This part moves a syringe pump's plunger up and down by 60 mm, at up to 60 mm/s and with 380 N. The plunger stands in front of a panel; its foot is 7.5 mm across and has a 5 mm cross eye for a lock screw with a 5 mm shank and an M4 end. From the eye, x to the right and y backward, the panel lies from y 19 to 22 with a slot 12 mm wide. Behind it stand a 10 mm guide rod at (-13, 35), an 8 mm ball screw at (6, 35) and a 6 mm anti-rotation rod at (19.5, 39). Ribs on the panel's back reach to y 31 and leave x -21.5 to 16.5 free between them; a circuit board stands on the right at x 24.5. Pressed bushes, two of 12 x 10 and one of 7 x 6 mm, run on the rods. The nut's holder sits on top, on two M2.5 screws at (7.4, -8.8) and (-7.4, 8.8) from the screw. Fixed blocks lie 51 mm above the eye at the top of the stroke and 6 mm below it at the bottom. A sensor flag needs two M2 threads from behind at (21.5, 48), 1 mm below and 7.5 mm above the eye. 1,200 a year.

Plunger and nut are 35.5 mm apart, so 380 N try to tip the carriage. A tall column round the guide rod uses the full 51 mm of height and sets the two bushes 45 mm apart, which holds their side load to 380 x 35.5 / 45 = 300 N.

It is milled from 6061-T6 with its arm in one piece and anodised; both guide bores and the nut holder's seat come from one set-up.

The arm is 10 x 10 mm, 1 mm clear of the slot on each side. Dispensing pulls its top, so the root has a 6 mm radius there and 2 mm at the sides, which is what the slot allows. Where the haunch begins, bending is 380 x 17.5 / 151 = 44 MPa.

A cradle takes the plunger's foot. The lock screw's plain shank lies in a reamed seat, so the M4 thread carries no thrust. The nut holder's screws pass 2.9 mm holes and can float until the ball screw has centred them.

The model, in CadQuery:

```python
"""Carriage. x = 0 and z = 0 lie at the eye; y = 0 is the panel's front face, 19 mm behind the eye."""

import math
import cadquery as cq

PITCH = {2: 0.4, 2.5: 0.45, 3: 0.5, 4: 0.7, 6: 1}  # ISO metric coarse
CLEAR = {2: 2.4, 2.5: 2.9, 3: 3.4, 4: 4.5}  # ISO 273 medium
LEAD_IN = 0.4
RIB_Y = 12
BLOCK_TOP = 40
SCREW_X = 6
SCREW_Y = 16
GIMBAL_BOLT_R, GIMBAL_TURN = 11.5, -50
GIMBAL_SCREWS = [(s * GIMBAL_BOLT_R * math.cos(math.radians(GIMBAL_TURN)), s * GIMBAL_BOLT_R * math.sin(math.radians(GIMBAL_TURN))) for s in (1, -1)]
STROKE = 60
OVERTRAVEL = 1
HOME_Z = 106
GUIDE_X = -13
BUSH_OD = 12
STAY_X = 19.5
STAY_Y = 20
STAY_BUSH_OD = 7
STAY_BUSH_SEAT = 7
STAY_WAY_D = 6.8
CARRIAGE_BOTTOM = BLOCK_TOP - (HOME_Z - STROKE - OVERTRAVEL)
CARRIAGE_TOP, COLUMN_W = 12, 16
CARRIAGE_FRONT, CARRIAGE_BACK, CARRIAGE_RIGHT = 4.5, 29, 16
WING_FRONT, WING_RIGHT = RIB_Y + 1, 24  # reaches behind the rib to the second rod
SCREW_WAY_D, HEAD_ROOM_D, HEAD_ROOM_TOP = 11, 6, 0  # for the ball screw, and for the heads of the gimbal's screws
ARM_W, ARM_TOP, ARM_END, ARM_R = 10, 5, -17.5, 2
ARM_BOTTOM = CARRIAGE_BOTTOM  # flush with the carriage: the wall under the lock screw's seat carries the dispensing thrust
HAUNCH_R, FLANK_R = 6, 2  # the arm's root: a haunch on top, where dispensing pulls, and what the slot allows at the sides
FLANK_TOP = CARRIAGE_TOP + ARM_R
FLAG_X = 21.5
FLAG_HOLES = (-1, 7.5)
TOP_Z = 157
COLUMN_TOP = TOP_Z - HOME_Z  # the carriage's column stops on the top block
SPACER_T = 5
PORT_Z = 14
SYRINGE_Y = -SPACER_T - PORT_Z
PLUNGER_D = 7.5
EYE_D = 5
ARM_SEAT = (EYE_D, 8.5, 9.1)  # reamer, reamed depth, drilled depth
ARM_TAP = (16.5, 19)
FLAG_TAP = (4.2, 4.9)


def drill_point(d):
    return d / 2 / math.tan(math.radians(70))


def turned(*points):
    """A half section, as (radius, z), revolved about the z axis."""
    return cq.Workplane("XZ").polyline(points).close().revolve(360, (0, 0, 0), (0, 1, 0))


def tapped_hole(d, thread, drilled=None):
    """A countersunk thread at its major diameter, in a blind drilled hole or right through."""
    r, core = d / 2, d - PITCH[d]
    floor = [(core / 2, -thread), (core / 2, -drilled), (0, -drilled - drill_point(core))] if drilled else [(0, -thread)]
    return turned((0, 0), (r + 0.2, 0), (r, -0.2), (r, -thread), *floor)


def seat(d, depth, drilled=None):
    """A reamed or bored hole with a lead-in; a blind one ends in its drilled pilot."""
    r, pilot = d / 2, d - 0.2
    floor = [(pilot / 2, -depth), (pilot / 2, -drilled), (0, -drilled - drill_point(pilot))] if drilled else [(0, -depth)]
    return turned((0, 0), (r + LEAD_IN, 0), (r, -LEAD_IN), (r, -depth), *floor)


def facing(direction, point, tool):
    """The tool at a point, with its z axis pointing that way."""
    return cq.Workplane(obj=tool.val().moved(cq.Location(cq.Plane(origin=point, normal=direction))))


FRONT = (0, -1, 0)
BACK = (0, 1, 0)
UP = (0, 0, 1)
DOWN = (0, 0, -1)


def carriage_block(right, front):
    left, column_right = GUIDE_X - COLUMN_W / 2, GUIDE_X + COLUMN_W / 2
    return (
        cq.Workplane("XZ", origin=(0, CARRIAGE_BACK, 0))
        .polyline([
            (left, CARRIAGE_BOTTOM),
            (right, CARRIAGE_BOTTOM),
            (right, CARRIAGE_TOP),
            (column_right, CARRIAGE_TOP),
            (column_right, COLUMN_TOP),
            (left, COLUMN_TOP),
        ])
        .close()
        .extrude(CARRIAGE_BACK - front)
    )


def rooted_arm(top, radius):
    """An arm on a patch of the carriage's front, with a fillet all round its root."""
    patch = cq.Workplane("XZ", origin=(0, CARRIAGE_FRONT, 0)).rect(3 * ARM_W, 2 * COLUMN_TOP).extrude(-1)
    arm = (
        cq.Workplane("XZ", origin=(0, CARRIAGE_FRONT, (ARM_BOTTOM + top) / 2))
        .rect(ARM_W, top - ARM_BOTTOM)
        .extrude(CARRIAGE_FRONT - ARM_END)
        .edges("|Y")
        .fillet(ARM_R)
    )
    root = cq.selectors.BoxSelector(
        (-ARM_W, CARRIAGE_FRONT - 0.1, ARM_BOTTOM - 1),
        (ARM_W, CARRIAGE_FRONT + 0.1, top + 1),
    )
    return patch.union(arm).edges(root).fillet(radius)


def head_room():
    """Under the gimbal's screws; the front one's opens at the carriage's corner."""
    x, y, r = SCREW_X + GIMBAL_SCREWS[0][0], SCREW_Y + GIMBAL_SCREWS[0][1], HEAD_ROOM_D / 2
    depth = HEAD_ROOM_TOP - CARRIAGE_BOTTOM
    plane = cq.Workplane("XY", origin=(0, 0, CARRIAGE_BOTTOM))
    return (
        plane.center(SCREW_X, SCREW_Y).pushPoints(GIMBAL_SCREWS).circle(r).extrude(depth)
        .union(plane.center(x, y - r / 2).rect(2 * r, r).extrude(depth))
        .union(plane.center(x + r / 2, y + r / 2).rect(r, r).extrude(depth))
    )


carriage = (
    rooted_arm(ARM_TOP, HAUNCH_R)
    .intersect(rooted_arm(FLANK_TOP, FLANK_R))
    .intersect(carriage_block(CARRIAGE_RIGHT, ARM_END))
    .union(carriage_block(CARRIAGE_RIGHT, CARRIAGE_FRONT))
    .union(carriage_block(WING_RIGHT, WING_FRONT))
)

# the plunger's eye lies in this cradle
carriage = carriage.cut(cq.Workplane("XY").center(0, SYRINGE_Y).circle(PLUNGER_D / 2).extrude(ARM_TOP, both=True))

# the lock screw's plain shank bears in the seat, ahead of its thread
carriage = carriage.cut(facing(FRONT, (0, ARM_END, 0), seat(*ARM_SEAT)))
carriage = carriage.cut(facing(FRONT, (0, ARM_END, 0), tapped_hole(4, *ARM_TAP)))

carriage = carriage.cut(facing(UP, (GUIDE_X, SCREW_Y, COLUMN_TOP), seat(BUSH_OD, COLUMN_TOP)))
carriage = carriage.cut(facing(DOWN, (GUIDE_X, SCREW_Y, CARRIAGE_BOTTOM), seat(BUSH_OD, COLUMN_TOP)))

bottom = cq.Workplane("XY", origin=(0, 0, CARRIAGE_BOTTOM))
height = CARRIAGE_TOP - CARRIAGE_BOTTOM
carriage = carriage.cut(facing(UP, (STAY_X, STAY_Y, CARRIAGE_TOP), seat(STAY_BUSH_OD, STAY_BUSH_SEAT)))
carriage = carriage.cut(bottom.center(STAY_X, STAY_Y).circle(STAY_WAY_D / 2).extrude(height))

# the gimbal floats on its screws until the ball screw has centred it
carriage = carriage.cut(bottom.center(SCREW_X, SCREW_Y).circle(SCREW_WAY_D / 2).extrude(height))
carriage = carriage.cut(
    bottom.center(SCREW_X, SCREW_Y).pushPoints(GIMBAL_SCREWS).circle(CLEAR[2.5] / 2).extrude(height)
)
carriage = carriage.cut(head_room())

for z in FLAG_HOLES:
    carriage = carriage.cut(facing(BACK, (FLAG_X, CARRIAGE_BACK, z), tapped_hole(2, *FLAG_TAP)))

result = carriage
```
